Top shell for a palm-sized indoor drone, styled as an armoured spaceship; 200,000 a year. Datum: craft's middle at floor level, x aft, z up, mm.

- Leave four ducts open: radius 22.5 about (±28.5, ±28.5).
- Seats at z 29.4: cross walls x −29.7 and 23.4, side walls y ±20.2; the latter are notched 1.1 wide at x 3.3, down to z 27.6.
- Pegs: 1.6 diameter, x 0, z 23.8, pointing outward from y ±25.1 to ±25.7.
- Rear wall: antenna fork 3.2 wide up to z 32, wire at z 31.2, (4.6, 2.6) to (29.7, −0.9); open slots at y ±3.5 whose leads must stay in.
- Cockpit, from below: half egg on z 31.2, x −21.7 to 2.5, nose radius 5, radius 6.7 at x −6, side arc radius 40; flange 1.2 thick beneath, holes 1.65 at (−23.4, 0), (0, ±8).

A thumb presses shell or cockpit with 30 N.

The shell has to locate, snap on and carry a thumb, all in thin plastic. I injection mould it in ABS with 1 mm walls; only the two peg holes need slides.

Scallops of radius 23.5 clear the duct lips by 1 mm. Each side tab has a 2.0 mm hole and bends 0.47 mm over its peg at 6.6 mm from the root: 1.5 x 1 x 0.47 / 6.6² = 1.6 % strain.

A 0.9 mm cross rib at x 3.3 carries the push outward. Its end teeth stand in the notches with 0.1 mm play each side. A second rib closes the lead slots and is parted 4 mm for the fork. The hollow spine houses the antenna.

Two sills and three bosses bed the cockpit's flange. Pins of 1.4 mm pass through it and are heat-staked to 2.7 mm heads. With 30 N on the cockpit's crest, each rear pin takes 11 N, or 7 MPa.

Armour plates, sunk panels and nose vents give the look. The shell's own strength under the thumb is to be tested.

CAD program (FreeCAD, mm):

```python
"""Canopy."""

import math
import FreeCAD as App
import Part
from FreeCAD import Vector

SPAN = 102
DUCT_R = 22.5
AXIS = SPAN / 2 - DUCT_R  # the four rotor axes stand at x, y = +-AXIS
DRAFT = 1
LIP_Z = 29.4
LEAD_IN = 0.3
DECK_Z = 23.8  # axis of the pegs
LINK_DRAFT = 0.6
TAIL_LINK_X = 23.4
NOTCH_H = 1.8
HORN_W = 3.2
WALL, CANOPY_DRAFT, SCALLOP_R = 1, 2, 23.5
ARM_Y, ARM_TOP, PANEL_TOP, HULL_BASE = 26, 32.4, 31.7, 28
PLAN = [(-32, 0), (-29.9, 6), (-12, ARM_Y), (12, ARM_Y), (31.8, 6), (34.6, 0)]
HULL_ROWS = [(-33, 31.7, 12), (-28, 33, 10.2), (-24, 33.9, 10), (-19, 34.6, 12), (-13, 35.1, 16.5), (-5, 35.2, 18.2), (5, 34.4, 15.8), (13, 34.1, 15.3), (22, 33.7, 14.5), (28, 33.1, 13.7), (35.5, 31.7, 12)]
ARM_FROM, ARM_TO = -15, 17
PANEL, PANEL_R, PANEL_BEVEL = [(-0.5, 9), (-3.6, 13.5), (-3.6, 18.6), (9, 24.7), (20, 24.7), (20, 9)], 3, 35
ARMOUR = [(-5, 0), (-5, 6.1), (-2.3, 11.4), (4, 11), (9.3, 10.1), (13.6, 6.5), (0.6, 1.7), (0.6, 0)]
ARMOUR_TOP = 38.8
ARMOUR_FACETS = [((-4.9, 6.1, 36), 0.095, 0.43), ((1.1, 5.5, 35.7), 0.11, 0.8)]  # a point, fall along x, fall along y
WINDOW, WINDOW_Z = [(-7, 0), (-7, 4.2), (-4.9, 6.2), (1.3, 5.6), (-3.2, 2.4), (-1.3, 2), (-1.3, 0)], 40
SPINE = [(-2, 1.9, 39, 8.6), (36.3, 0.8, 34.4, 3.6)]
SPINE_ROOM = [(-2.6, 1.4, 38, 7.5), (35.3, 0.4, 33.3, 2.6)]
TAIL_FROM, TAIL_RISE = 25, 6
BRACE_X, BRACE_T, BRACE_W = 3.3, 0.9, 43  # a rib behind the cockpit that carries the thumb's push out to the side walls
TOOTH_W = 2.6  # the rib's ends go down into the side walls' notches
HORN_PLAY = 0.4  # a second rib, parted for the antenna's fork, shuts the supply leads into their slots
TAB_Z, TAB_HOLE_D, TAB_LEAD = 21.8, 2, 0.4
VENT_X, VENT_L, VENT_W, VENT_SWEEP, VENT_TOP, VENT_DEPTH = -29.3, 5.4, 4.4, 0.9, 34.5, 0.35
SLOTS, SLOT_X, SLOT_PITCH, SLOT_L, SLOT_W = 3, -28.7, 1.45, 0.7, 3.8
COCKPIT_Z, COCKPIT_PLAY = 31.2, 0.2
COCKPIT_NOSE_X, COCKPIT_WAIST_X, COCKPIT_TAIL_X, COCKPIT_R, COCKPIT_CURVE = -16.7, -6, 2.5, 6.7, 40
STAKES, STAKE_D, STAKE_BOSS_D, STAKE_HEAD_D, STAKE_HEAD_H = [(-23.4, 0), (0, 8), (0, -8)], 1.4, 2.3, 2.7, 0.6
SILL_L = 21  # two ribs run from the canopy's front rib into the walls of its nose, stiffen the window's corners and bed the flange
FLANGE_T = 1.2
FAR = 2 * SPAN


def lean(height, angle=DRAFT):
    """How far a drafted wall moves over this height."""
    return height * math.tan(math.radians(angle))


def symmetric(half):
    """A whole outline, anticlockwise, from its half on the +y side."""
    return [(x, -y) for x, y in half] + [(x, y) for x, y in reversed(half) if y]


def rectangle(x, y, length, width):
    """The outline of a rectangle centred on x, y."""
    a, b = length / 2, width / 2
    return [(x - a, y - b), (x + a, y - b), (x + a, y + b), (x - a, y + b)]


def corner_normals(outline):
    """For each corner, the inward normals of the sides before and after it."""
    sides = []
    for k in range(len(outline)):
        (x0, y0), (x1, y1) = outline[k - 1], outline[k]
        sides.append(Vector(y0 - y1, x1 - x0, 0).normalize())
    return [(sides[k], sides[(k + 1) % len(sides)]) for k in range(len(sides))]


def mitre(a, b):
    """The way of a corner when its two sides move in by 1."""
    return (a + b) * (1 / (1 + a.dot(b)))


def moved_in(outline, inset):
    """An anticlockwise outline with all its sides moved in by inset."""
    moved = []
    for (x, y), (a, b) in zip(outline, corner_normals(outline)):
        step = mitre(a, b) * inset
        moved.append((x + step.x, y + step.y))
    return moved


def ring(outline, z, radii=None):
    """The outline as a wire at height z; radii rounds corners by index, negative at a hollow corner."""
    radii = radii or {}
    corners = []
    for k, ((x, y), (a, b)) in enumerate(zip(outline, corner_normals(outline))):
        point, r = Vector(x, y, z), radii.get(k, 0)
        if r:
            centre = point + mitre(a, b) * r
            middle = centre - (a + b).normalize() * r
            corners.append((centre - a * r, middle, centre - b * r))
        else:
            corners.append((point, None, point))
    edges = []
    for k, (start, middle, end) in enumerate(corners):
        if middle is not None:
            edges.append(Part.Arc(start, middle, end).toShape())
        edges.append(Part.LineSegment(end, corners[(k + 1) % len(corners)][0]).toShape())
    return Part.Wire(edges)


def drafted(outline, inset, bottom, top, taper):
    """An upright prism on a plan outline, moved in by inset."""
    end = inset + lean(abs(top - bottom), taper)
    return Part.makeLoft([ring(moved_in(outline, inset), bottom), ring(moved_in(outline, end), top)], True, True)


def below(shape, point, normal, sink):
    """The part of a shape under a plane that is lowered by sink along its normal."""
    above = Part.makeBox(FAR, FAR, FAR, Vector(-FAR / 2, -FAR / 2, -sink))
    place = App.Placement(Vector(*point), App.Rotation(Vector(0, 0, 1), Vector(*normal)))
    return shape.cut(above.transformed(place.toMatrix()))


def hull(sink=0.0):
    """The crowned back of the canopy, lowered by sink."""
    base = HULL_BASE - sink
    rows = []
    for x, crown, half in HULL_ROWS:
        left, right = Vector(x, -half, base), Vector(x, half, base)
        arch = Part.BezierCurve()
        arch.setPoles([left, Vector(x, 0, 2 * (crown - sink) - base), right])
        rows.append(Part.Wire([arch.toShape(), Part.LineSegment(right, left).toShape()]))
    return Part.makeLoft(rows, True, False, False, 8)


def arms(inset=0.0):
    """The flat deck that runs out between the ducts, with a sunk panel on each side."""
    deck = Part.makeBox(ARM_TO - ARM_FROM, 2 * AXIS, ARM_TOP - HULL_BASE + inset, Vector(ARM_FROM, -AXIS, HULL_BASE - 2 * inset))
    outline = list(reversed(PANEL))
    front = min(x for x, _ in outline)
    rounds = [k for k, (x, _) in enumerate(outline) if x == front]
    sections = []
    for depth in (0, ARM_TOP - PANEL_TOP):
        shrink = lean(depth, PANEL_BEVEL) - inset / 3
        sections.append(ring(moved_in(outline, shrink), ARM_TOP - inset - depth, {k: PANEL_R - shrink for k in rounds}))
    panel = Part.makeLoft(sections, True, True)
    return deck.cut([panel, panel.mirror(Vector(0, 0, 0), Vector(0, 1, 0))])


def armour(inset=0.0):
    """The two shoulder plates, each of two facets, which climb to the spine."""
    outline = symmetric(ARMOUR)
    hollows = [k for k, (x, y) in enumerate(outline) if (x, abs(y)) == ARMOUR[6]]
    sections = []
    for z in (LIP_Z, ARMOUR_TOP - inset):
        draft = lean(z - HULL_BASE, CANOPY_DRAFT)
        sections.append(ring(moved_in(outline, inset + draft), z, {k: -draft for k in hollows}))
    block = Part.makeLoft(sections, True, True)
    plates = []
    for (x, y, z), fall_x, fall_y in ARMOUR_FACETS:
        plate = block
        for side in (1, -1):
            plate = below(plate, (x, side * y, z), (fall_x, side * fall_y, 1), inset)
        plates.append(plate)
    (x0, _, z0, _), (x1, _, z1, _) = SPINE
    both = plates[0].fuse(plates[1]).removeSplitter()
    return below(both, (x0, 0, z0), (z0 - z1, 0, x1 - x0), inset)


def spine(rows):
    sections = []
    for x, ridge, top, foot in rows:
        points = [(-foot, HULL_BASE), (foot, HULL_BASE), (foot, LIP_Z), (ridge, top), (-ridge, top), (-foot, LIP_Z)]
        sections.append(Part.makePolygon([Vector(x, y, z) for y, z in points + points[:1]]))
    return Part.makeLoft(sections, True, True)


def scallops(inset=0.0):
    """The four drafted rounds that the canopy leaves free for the ducts."""
    radius, reach = SCALLOP_R + inset, WINDOW_Z - LIP_Z
    slope = lean(reach, CANOPY_DRAFT)
    return [
        Part.makeCone(radius - slope, radius + slope, 2 * reach, Vector(x, y, LIP_Z - reach))
        for x in (-AXIS, AXIS)
        for y in (-AXIS, AXIS)
    ]


def canopy_body(inset=0.0):
    """The canopy as one full solid; with the wall as inset, the room inside it."""
    bottom = LIP_Z - WALL
    body = hull(1.1 * inset).fuse(arms(inset)).removeSplitter()
    body = body.common(drafted(symmetric(PLAN), inset - lean(WALL, CANOPY_DRAFT), bottom, WINDOW_Z, CANOPY_DRAFT))
    body = body.fuse([spine(SPINE_ROOM if inset else SPINE), armour(inset)]).removeSplitter()
    return body.cut(scallops(inset)).removeSplitter()


def under_canopy():
    """All that lies below the canopy's edge, which rises toward the tail."""
    points = [(-SPAN, 0), (SPAN, 0), (SPAN, LIP_Z + lean(SPAN - TAIL_FROM, TAIL_RISE)), (TAIL_FROM, LIP_Z), (-SPAN, LIP_Z)]
    side = Part.makePolygon([Vector(x, -SPAN, z) for x, z in points + points[:1]])
    return Part.Face(side).extrude(Vector(0, 2 * SPAN, 0))


def cockpit_profile(grow=0.0):
    """The half section of the cockpit's egg, larger all round by grow: a round nose that runs into one long arc."""
    nose = Vector(COCKPIT_NOSE_X, 0, COCKPIT_Z)
    centre = Vector(COCKPIT_WAIST_X, COCKPIT_R - COCKPIT_CURVE, COCKPIT_Z)
    nose_r, outward = COCKPIT_CURVE - (nose - centre).Length + grow, (nose - centre).normalize()
    tail = COCKPIT_TAIL_X + abs(grow)
    rear = Vector(tail, centre.y + math.sqrt((COCKPIT_CURVE + grow) ** 2 - (tail - centre.x) ** 2), COCKPIT_Z)
    start, joint, foot = nose - Vector(nose_r, 0, 0), nose + outward * nose_r, Vector(tail, 0, COCKPIT_Z)
    tip_middle = nose + (outward + Vector(-1, 0, 0)).normalize() * nose_r
    back_middle = centre + (outward + (rear - centre).normalize()).normalize() * (COCKPIT_CURVE + grow)
    return Part.Face(Part.Wire([
        Part.Arc(start, tip_middle, joint).toShape(),
        Part.Arc(joint, back_middle, rear).toShape(),
        Part.LineSegment(rear, foot).toShape(),
        Part.LineSegment(foot, start).toShape(),
    ]))


def cockpit_seat():
    """The room that the cockpit takes in the canopy."""
    return cockpit_profile(COCKPIT_PLAY).revolve(Vector(0, 0, COCKPIT_Z), Vector(1, 0, 0), 180)


TAB_FOOT = ARM_Y - WALL + lean(LIP_Z - TAB_Z - TAB_LEAD, CANOPY_DRAFT)
TAB_INSIDE = [(ARM_Y - WALL, LIP_Z), (TAB_FOOT, TAB_Z + TAB_LEAD), (TAB_FOOT + TAB_LEAD, TAB_Z)]


def chevron(apex, length, width):
    """The outline of a vent that points to the tail."""
    sweep = VENT_SWEEP * width / VENT_W
    return symmetric([(apex, 0), (apex - sweep, width / 2), (apex - sweep + length, width / 2), (apex + length, 0)])


def canopy_shell():
    """The canopy as it is moulded, less the three pins that are staked over the cockpit's flange."""
    ribs = []
    for x in (BRACE_X, TAIL_LINK_X):
        low = BRACE_T / 2 + lean(HULL_BASE - LIP_Z, LINK_DRAFT)
        high = BRACE_T / 2 + lean(WINDOW_Z - LIP_Z, LINK_DRAFT)
        points = [(x - low, HULL_BASE), (x + low, HULL_BASE), (x + high, WINDOW_Z), (x - high, WINDOW_Z), (x - low, HULL_BASE)]
        section = Part.makePolygon([Vector(px, -BRACE_W / 2, pz) for px, pz in points])
        ribs.append(Part.Face(section).extrude(Vector(0, BRACE_W, 0)))
    horn = rectangle(TAIL_LINK_X, 0, 4 * BRACE_T, HORN_W + 2 * HORN_PLAY)
    ribs[1] = ribs[1].cut(drafted(horn, 0, HULL_BASE, WINDOW_Z, DRAFT))

    canopy = canopy_body().cut(canopy_body(WALL).cut(ribs))
    canopy = canopy.cut(under_canopy()).removeSplitter()

    # teeth at the ends of the front rib
    teeth = []
    for side in (1, -1):
        outline = rectangle(BRACE_X, side * (BRACE_W - TOOTH_W) / 2, BRACE_T, TOOTH_W)
        tooth = drafted(outline, 0, LIP_Z, LIP_Z - NOTCH_H, LINK_DRAFT)
        edges = [e for e in tooth.Edges if e.CenterOfMass.z < LIP_Z - NOTCH_H + 0.01 and e.BoundBox.YLength > TOOTH_W / 2]
        teeth.append(tooth.makeChamfer(LEAD_IN / 2, edges))
    canopy = canopy.fuse(teeth).removeSplitter()

    # seat and window for the cockpit
    canopy = canopy.cut(cockpit_seat())
    canopy = canopy.cut(drafted(symmetric(WINDOW), 0, WINDOW_Z, COCKPIT_Z, DRAFT))

    # sunk field in the nose, with three slots
    canopy = canopy.cut(drafted(chevron(VENT_X, VENT_L, VENT_W), 0, VENT_TOP, COCKPIT_Z, DRAFT).cut(hull(VENT_DEPTH)))
    for k in range(SLOTS):
        canopy = canopy.cut(drafted(chevron(SLOT_X + k * SLOT_PITCH, SLOT_L, SLOT_W), 0, VENT_TOP, LIP_Z + WALL, DRAFT))

    # side tabs that snap over the frame's pegs
    points = TAB_INSIDE + [(ARM_Y + lean(LIP_Z - TAB_Z, CANOPY_DRAFT), TAB_Z), (ARM_Y, LIP_Z)]
    section = Part.makePolygon([Vector(-AXIS / 2, y, z) for y, z in points + points[:1]])
    tab = Part.Face(section).extrude(Vector(AXIS, 0, 0)).cut(scallops())
    tab = tab.cut(Part.makeCylinder(TAB_HOLE_D / 2, FAR, Vector(0, -FAR / 2, DECK_Z), Vector(0, 1, 0)))
    canopy = canopy.fuse([tab, tab.mirror(Vector(0, 0, 0), Vector(0, 1, 0))]).removeSplitter()

    # sills and bosses that the cockpit's flange lies under
    supports = []
    for x, y in STAKES:
        if y:
            sill = rectangle(BRACE_X - SILL_L / 2, y, SILL_L, BRACE_T)
            supports.append(drafted(sill, 0, COCKPIT_Z, COCKPIT_Z + COCKPIT_R, -DRAFT))
        supports.append(Part.makeCone(STAKE_BOSS_D / 2, STAKE_BOSS_D / 2 + lean(COCKPIT_R), COCKPIT_R, Vector(x, y, COCKPIT_Z)))
    beds = supports[0].fuse(supports[1:]).removeSplitter()
    beds = beds.common(hull(WALL / 2).fuse(armour(WALL / 2)).removeSplitter())
    beds = beds.cut(scallops(WALL / 2))
    return canopy.fuse(beds).removeSplitter()


pins = []
for x, y in STAKES:
    pins.append(Part.makeCylinder(STAKE_D / 2, FLANGE_T, Vector(x, y, COCKPIT_Z - FLANGE_T)))
    pins.append(Part.makeCylinder(STAKE_HEAD_D / 2, STAKE_HEAD_H, Vector(x, y, COCKPIT_Z - FLANGE_T - STAKE_HEAD_H)))

result = canopy_shell().fuse(pins).removeSplitter()
Part.show(result)
```
